The last intermediate gear of our small reducer carries the highest tooth load. It runs on a 1.0 mm steel pin. Heights start at its seat, a flange 1.6 across.

Input: PA6 pinion, 9 teeth, module 0.32, 20°, shift +0.4, 5.83 mm away, toothed from 0.1 to 1.8. Ratio 26:9. Above it, up to 3.3, sits its wheel, of tip radius 3.84.

Output: acetal gear, 31 teeth, module 0.28, shift +0.05, tip radius 4.68, 5.86 mm away, from 1.6 to 5.0; it may rise by 0.2. Ratio 3.1:1. Below that gear, its shaft and the collar round the shaft's end take up a radius of 1.1.

A plate at 5.6 closes the space; allow 0.2 of end play. Round the output shaft, a fixed flange of radius 4.5 hangs below the plate, down to 5.2.

The gear passes 11 mN m at 46.5 rpm, and up to 30 mN m when the output is forced until the clutch between the output gear and its shaft slips. It is greased and may reach 75 °C. Build rate: 2,000,000 a year.

Strength and steady size matter most here, so I mould it in acetal. Its mate is acetal too, so that mesh relies on its grease.

The wheel has to slip under the output gear. It lies lowest, from 0 to 1.3, 0.3 below that gear, and the pinion points up. Its 26 teeth reach a radius of 4.62 and pass the collar at the shaft's end by 0.14.

The pinion has ten teeth of module 0.28, shifted by +0.35 for thicker roots, and runs up to 4.95, which keeps it 0.05 below the flange when it rises by its end play. That engages 3.35 mm of the output gear's face. At 11 mN m the teeth carry 7.8 N, about 21 MPa with a form factor of 0.4. Forced to 30 mN m, with that gear raised by 0.2, they would see 61 MPa: below acetal's yield of about 65 when cold, but 1.7 times its yield at 75 °C, about 35 MPa. So I ask the clutch's designer to let it slip between 40 and 50 mN m, not at 93, by staking its disc spring under about half the load. At 50 the teeth see 33 MPa, just below the hot yield, and at 40 the clutch still passes the working 34 mN m. Hot, the gear withstands a forced output only with that clutch. Friction varies, so the slip torque of greased clutches must be measured, cold and at 75 °C, to show that they keep within these limits.

A 2.1 hub, smaller than the pinion's roots, ends at 5.4 for the end play. The bore is 1.05, and a 0.1 recess round the thrust face takes the gate marks.

The model, in FreeCAD:

```python
"""Third gear."""

import FreeCAD as App
import Part
from FreeCAD import Vector
from math import acos, cos, degrees, pi, radians, sin, tan

SMALL_LEAD_IN = 0.1
CAN_H = 19
CAN_T = 0.7
FOIL_T = 0.1
FRONT_T = 0.8
POLE_T = 0.6
BAY_H = 4.6
GEAR_PLATE_T = 0.6
PIN_D = 1
PIN_PLAY = 0.05  # pushed apart through all their play, the gears keep a contact ratio of 1.15 or more
PIN_FLANGE_D = 1.6
PIN_FLANGE_H = 0.3
PRESSURE_ANGLE = 20
WHEEL_ADDENDUM = 1.15  # modules; long teeth stay in mesh over the play of the pins
THIRD_WHEEL = (0.32, 26, 0.3)
THIRD_PINION = (0.28, 10, 0.35)
END_PLAY = 0.2
THIRD_HUB_D = 2.1
THIRD_FACE = (0, 1.3)
OUTPUT_FACE = (1.6, 5)
DISH_DEEP, DISH_RIM = 0.2, 0.8
GATE_RECESS = 0.1
CAN_Z = FOIL_T
FACE_Z = CAN_Z + CAN_H
FRONT_Z = FACE_Z - FRONT_T
MIDDLE_Z = CAN_Z + CAN_T + BAY_H + POLE_T
BOBBIN_END = POLE_T + BAY_H
GEAR_PLATE_Z = MIDDLE_Z + BOBBIN_END + POLE_T
GEAR_Z = GEAR_PLATE_Z + GEAR_PLATE_T + PIN_FLANGE_H
GEAR_L = FRONT_Z - END_PLAY - GEAR_Z


def polar(radius, angle):
    return Vector(radius * cos(radians(angle)), radius * sin(radians(angle)), 0)


def root_and_tip(gear, addendum=1):
    module, count, shift = gear
    return module * (count / 2 + shift - 1.25), module * (count / 2 + shift + addendum)


def teeth(gear, addendum=1):
    """Outline of an involute spur gear with rounded roots, a tooth on +x."""
    module, count, shift = gear
    alpha = radians(PRESSURE_ANGLE)
    base = module * count / 2 * cos(alpha)
    root, tip = root_and_tip(gear, addendum)

    def half_angle(r):
        roll = acos(min(base / r, 1))
        return degrees((pi / 2 + 2 * shift * tan(alpha)) / count + tan(alpha) - alpha - tan(roll) + roll)

    clear = root + 0.25 * module
    start = max(base, clear)
    radii = [start + (tip - start) * f for f in (0, 0.15, 0.4, 0.7, 1)]
    foot, pitch = half_angle(start), 360 / count

    def flank(at, side):
        edges = []
        if clear < base:
            edges.append(Part.LineSegment(polar(clear, at + side * foot), polar(base, at + side * foot)).toShape())
        curve = Part.BSplineCurve()
        curve.interpolate([polar(r, at + side * half_angle(r)) for r in radii])
        edges.append(curve.toShape())
        return edges

    edges = []
    for at in (k * pitch for k in range(count)):
        edges += flank(at, -1)
        edges.append(Part.Arc(polar(tip, at - half_angle(tip)), polar(tip, at), polar(tip, at + half_angle(tip))).toShape())
        edges += reversed(flank(at, 1))
        edges.append(Part.Arc(polar(clear, at + foot), polar(root, at + pitch / 2), polar(clear, at + pitch - foot)).toShape())
    return Part.Face(Part.Wire(edges))


def ring(outside, bore, height):
    return Part.makeCylinder(outside / 2, height).cut(Part.makeCylinder(bore / 2, height))


wheel = THIRD_WHEEL
face = THIRD_FACE
pinion = THIRD_PINION
pinion_face = (THIRD_FACE[1], OUTPUT_FACE[1] - END_PLAY / 4)
hub_d = THIRD_HUB_D

rim = root_and_tip(wheel)[0] - DISH_RIM
gear = teeth(wheel, WHEEL_ADDENDUM).extrude(Vector(0, 0, face[1] - face[0]))
gear.translate(Vector(0, 0, face[0]))

inner = root_and_tip(pinion)[1] + DISH_DEEP
left, right = inner + DISH_DEEP, rim - DISH_DEEP
low, high = face[1] - DISH_DEEP, face[1] + DISH_DEEP
slot = Part.Wire([
    Part.LineSegment(Vector(left, 0, low), Vector(right, 0, low)).toShape(),
    Part.Arc(Vector(right, 0, low), Vector(rim, 0, face[1]), Vector(right, 0, high)).toShape(),
    Part.LineSegment(Vector(right, 0, high), Vector(left, 0, high)).toShape(),
    Part.Arc(Vector(left, 0, high), Vector(inner, 0, face[1]), Vector(left, 0, low)).toShape(),
])
gear = gear.cut(Part.Face(slot).revolve(Vector(0, 0, 0), Vector(0, 0, 1), 360))

pinion_teeth = teeth(pinion).extrude(Vector(0, 0, pinion_face[1] - pinion_face[0]))
pinion_teeth.translate(Vector(0, 0, pinion_face[0]))
gear = gear.fuse(pinion_teeth).removeSplitter()
gear = gear.fuse(Part.makeCylinder(hub_d / 2, GEAR_L)).removeSplitter()

# Round the lower thrust face, a recess for the gates
gear = gear.cut(ring(2 * rim, PIN_FLANGE_D, GATE_RECESS))
bore = (PIN_D + PIN_PLAY) / 2
gear = gear.cut(Part.makeCylinder(bore, GEAR_L))
gear = gear.cut(Part.makeCone(bore + SMALL_LEAD_IN, bore, SMALL_LEAD_IN))

result = gear
Part.show(result)
```
